A laboratory control panel leans in this base on the bench. Datum: the centre of the base's lower rim; y rearward, z up.

**It has to take**
- the panel case, 120 mm wide, 100 mm tall and 16 mm thick, leaning with its face at 58° to the bench. Its lower front edge lies at y = −41.6, z = 17.6, and its lower rear edge at y = −28.0, z = 9.1;
- two 2.9 mm tapping screws, square to the case's back, at x = ±51 and 7 mm up from its lower edge;
- a ballast plate, 145 × 91 × 4 mm, inside the rim and level with it, on four 2.9 × 13 mm tapping screws at x = ±67.5, y = ±28. It has 7.8 mm holes at x = ±58, y = −28. Four feet under it hold the rim 4 mm above the bench.

**It has to stand**
- presses of 5 N on the panel;
- spills running down the panel, which must reach the bench and not collect;
- wiping with ethanol.

Bench space is 200 × 150 mm. 3,000 a year.

The shape is a shallow box, open below: 150 × 96 mm and 21 mm high, with 2.2 mm walls. ABS moulds well at that thickness and takes tapping screws directly.

A trough across the front holds the case's lower end at its angle. At the top it is 121.4 mm wide, so the case drops in with 0.5 to 1 mm at each side. Two screws through its rear wall hold the case. Their holes lean against the mould's pull, so they are drilled afterwards.

Spills would collect in the trough's sharp lowest corner. A round gutter relieves that line and leads to two 4 mm drains. Each runs down a 7 mm boss through the ballast plate, so liquid gets past the inside to the bench.

The four screw bosses start 4 mm above the rim, which puts the plate level with it. Inside corners have a 1.1 mm radius, and a 1.6 mm chamfer breaks the top edge.

The part in build123d (millimetres):

```python
"""Base."""

from math import radians, tan
from build123d import *

DRAFT, WALL = 0.6, 2.2
INSIDE_R = WALL / 2
PILOT_D = 2.3
CLEAR_D = 3.2
BOSS_D = 6.2
BASE_W = 150
BASE_D = 96
BASE_H = 21
BASE_R = 5
BOTTOM_T, BOTTOM_SCREWS = 4, (135, 56)  # the plate is also the ballast
DRAIN_U, DRAIN_D, DRAIN_BOSS_D = 58, 4, 7
PANEL_TILT, FACE_AT = 58, (0, -13.5, 62.5)
CASE_W = 120
CASE_H = 100
CASE_V = -3
CASE_T = 16
FOOT_SCREWS = [(-51, -46), (51, -46)]
UP = (Align.CENTER, Align.CENTER, Align.MIN)
CUT, KEEP = Mode.SUBTRACT, Mode.INTERSECT


def turned(*profile):
    """A solid of revolution about z."""
    with BuildPart() as p:
        with BuildSketch(Plane.XZ):
            Polygon(*profile, align=None)
        revolve(axis=Axis.Z)
    return p.part


def ring(bore, d, z0, z1):
    return turned((bore / 2, z0), (d / 2, z0), (d / 2, z1), (bore / 2, z1))


def spindle(outline, *grooves):
    with BuildPart() as p:
        add(turned((0, outline[0][1]), *outline, (0, outline[-1][1])))
        for r, z0, z1 in grooves:
            add(ring(2 * r, 50, z0, z1), mode=CUT)
    return p.part


def pin(d, length, draft=DRAFT):
    """A boss or core pin: d at z = 0, and wider toward z = length."""
    return spindle([(d / 2, 0), (d / 2 + abs(length) * tan(radians(draft)), length)])


def slab(w, h, r, z0, z1, draft=1.0):
    """A rounded block: w x h at z0, and wider toward z1."""
    grow = abs(z1 - z0) * tan(radians(draft))
    with BuildPart() as p:
        for z, g in ((z0, 0), (z1, grow)):
            with BuildSketch(Plane.XY.offset(z)):
                RectangleRounded(w + 2 * g, h + 2 * g, r + g)
        loft(ruled=True)
    return p.part


def coved(room):
    """The hollow of a moulding, rounded where its walls meet its ceiling."""
    with BuildPart() as p:
        add(room)
        fillet(p.edges().group_by(Axis.Z)[-1], INSIDE_R)
    return p.part


FACE = Pos(*FACE_AT) * Rot(PANEL_TILT, 0, 0)  # on the base
GUTTER = (FACE * Pos(0, CASE_V - CASE_H / 2, -CASE_T)).position  # on the cradle's lowest line
DRAINS = [(u, GUTTER.Y) for u in (-DRAIN_U, DRAIN_U)]


def cradle(grow, top):
    """The trough in which the case stands; a round gutter relieves its corner and joins the drains."""
    chin = CASE_V - CASE_H / 2
    front = (FACE * Pos(0, chin, 0)).position.Y
    with BuildPart() as p:
        with Locations((0, front + 20)):
            add(slab(CASE_W + 1.4 + 2 * grow, 40 + 2 * grow, 0.5 + grow, top, 0, -1))
        with Locations(FACE * Pos(0, chin - grow, -CASE_T - grow)):
            Box(BASE_W, 60, 60, align=(Align.CENTER, Align.MIN, Align.MIN), mode=KEEP)
        with BuildSketch(Plane.YZ), Locations((GUTTER.Y, GUTTER.Z + INSIDE_R + 1)):
            SlotCenterToCenter(2, 2 * (INSIDE_R + grow), rotation=90)
        extrude(amount=DRAIN_U, both=True)
    return p.part


def drain_bores():
    with BuildPart() as p:
        with Locations(*DRAINS):
            add(pin(DRAIN_D, BASE_H - WALL, -DRAFT))
    return p.part


def base_moulding():
    room = slab(BASE_W - 2 * WALL, BASE_D - 2 * WALL, BASE_R - WALL, 0, BASE_H - WALL, -1)
    with BuildPart() as beside_cradle:
        Box(BASE_W, BASE_D, BASE_H - WALL, align=UP)
        add(split(cradle(WALL, BASE_H - 1), Plane.XY.offset(BOTTOM_T), mode=Mode.PRIVATE), mode=CUT)  # the trough with its walls, which end 2 mm above the bottom plate
    with BuildPart() as p:
        add(slab(BASE_W, BASE_D, BASE_R, 0, BASE_H, -1))
        chamfer(p.edges().group_by(Axis.Z)[-1], 1.6)
        add(coved(room) & coved(beside_cradle.part), mode=CUT)
        with Locations(*DRAINS):  # spills run through the plate to the bench
            add(pin(DRAIN_BOSS_D, BASE_H / 2 + 2))
        add([drain_bores(), cradle(0, BASE_H)], mode=CUT)
        with Locations((0, 0, BOTTOM_T)), GridLocations(*BOTTOM_SCREWS, 2, 2):
            add(pin(BOSS_D, BASE_H - WALL - BOTTOM_T))
            add(pin(PILOT_D + 0.1, 13, -DRAFT), mode=CUT)
    return p.part


with BuildPart() as p:
    add(base_moulding())
    with Locations(*[FACE * Pos(u, v, -CASE_T) for u, v in FOOT_SCREWS]):
        Hole(CLEAR_D / 2, WALL + 1)

result = p.part
```
